On the front of a robot's camera head, a cover must house a loudspeaker and let in cooling air without letting in rain. Distances are ahead of the pan axis, heights above ground. The head has an arched recess 60 mm wide, its top at 358 and its flat back at 96. Below, the housing tapers inward to a round base of 86 mm radius, centred 35 behind the axis. M3 threads wait on the centreline at height 342, 100 ahead, and at height 260, 52 ahead. The loudspeaker is 36 mm across and 5.5 high. A fan draws 7 m³/h through a filter in the housing's underside, about 70 ahead. Full sun; 100 a year.

Rain falls and runs down, so every opening for sound or air is in the underside. Five slots let out the sound of a loudspeaker that lies face down on the floor. Nine more behind it and one on each side take the air. Together these eleven have about 640 mm², so 7 m³/h enters at only 3 m/s.

The pod is 59 mm wide, 0.5 mm smaller than the recess on each side, and its back follows the housing and the round base with the same play. Two screws from the front hold it. Their heads sit deep in bosses that reach back to the threads, 3.5 mm from the seat, so short screws do. With 100 a year and a back of this shape, printing beats a mould. ASA stands the sun, the walls are 2.5 mm (2 mm at the top of the arch, where the play is 1 mm), and the flat front is the face it is printed on.

CAD program (CadQuery, mm):

```python
"""Front pod."""

import cadquery as cq

HOUSING_ROWS = [(268, 106, 19), (304, 112.5, 10), (338, 120, 2), (362, 128, 0)]  # z, radius, y of the centre
HOUSING_Z = HOUSING_ROWS[0][0]
BAND_Z = 235
BAND_Y = 35
BAND_R = 86
NOTCH_W, NOTCH_Y, NOTCH_TOP = 60, -96, 358
POD_Y, POD_Z, POD_WALL, POD_SCREW_ZS, SPEAKER_Y = -112, 243, 2.5, (342, 260), -90
POD_BOSS_YS = (NOTCH_Y - 4, BAND_Y - BAND_R - 1)  # the faces that the pod is screwed to
FAN_Y = -62
CLEAR = {3: 3.4, 4: 4.5, 5: 5.5, 6: 6.6, 8: 9}  # ISO 273 medium


def notch(grow, y, back):
    """The arched recess for the pod, from y forward or back."""
    return (
        cq.Workplane("XZ", origin=(0, y, (POD_Z + NOTCH_TOP) / 2))
        .rect(NOTCH_W + 2 * grow, NOTCH_TOP - POD_Z + 2 * grow)
        .extrude(-back)
        .edges("|Y and >Z")
        .fillet(14 + grow)
        .edges("|Y and <Z")
        .fillet(5 + grow)
    )


def housing_body(inset):
    rings = [
        cq.Wire.makeCircle(r - inset, cq.Vector(0, y, z), cq.Vector(0, 0, 1))
        for z, r, y in HOUSING_ROWS
    ]
    body = cq.Workplane(obj=cq.Solid.makeLoft(rings))
    return body.cut(notch(inset, NOTCH_Y + inset, -60))


POD_SEAT = 3.5  # under each screw's head

play = 0.5
pod = (
    notch(-play, POD_Y, 70)
    .faces("<Y")
    .edges()
    .fillet(3)
    .cut(notch(-play - POD_WALL, POD_Y + POD_WALL, 80))
    .cut(housing_body(-play).translate((0, 0, -play)))
    .cut(
        cq.Workplane("XY", origin=(0, BAND_Y, BAND_Z))
        .circle(BAND_R + play)
        .extrude(HOUSING_Z - BAND_Z)
    )
)

for y, z in zip(POD_BOSS_YS, POD_SCREW_ZS):
    place = cq.Workplane("XZ", origin=(0, y, z))
    pod = (
        pod.union(place.circle(5.5).extrude(y - POD_Y - 1))
        .cut(place.circle(CLEAR[3] / 2).extrude(POD_SEAT))
        .cut(place.workplane(offset=POD_SEAT).circle(3.5).extrude(y - POD_Y))
    )

# slots for sound and for air in the underside
slots = (
    cq.Workplane("XY", origin=(0, SPEAKER_Y, POD_Z))
    .rarray(5, 1, 5, 1)
    .slot2D(20, 2.4, 90)
    .rarray(44, 1, 2, 1)
    .slot2D(32, 4, 90)
    .center(0, FAN_Y - SPEAKER_Y)
    .rarray(5.5, 1, 9, 1)
    .slot2D(15, 3, 90)
    .extrude(play + POD_WALL)
)

result = pod.cut(slots)
```
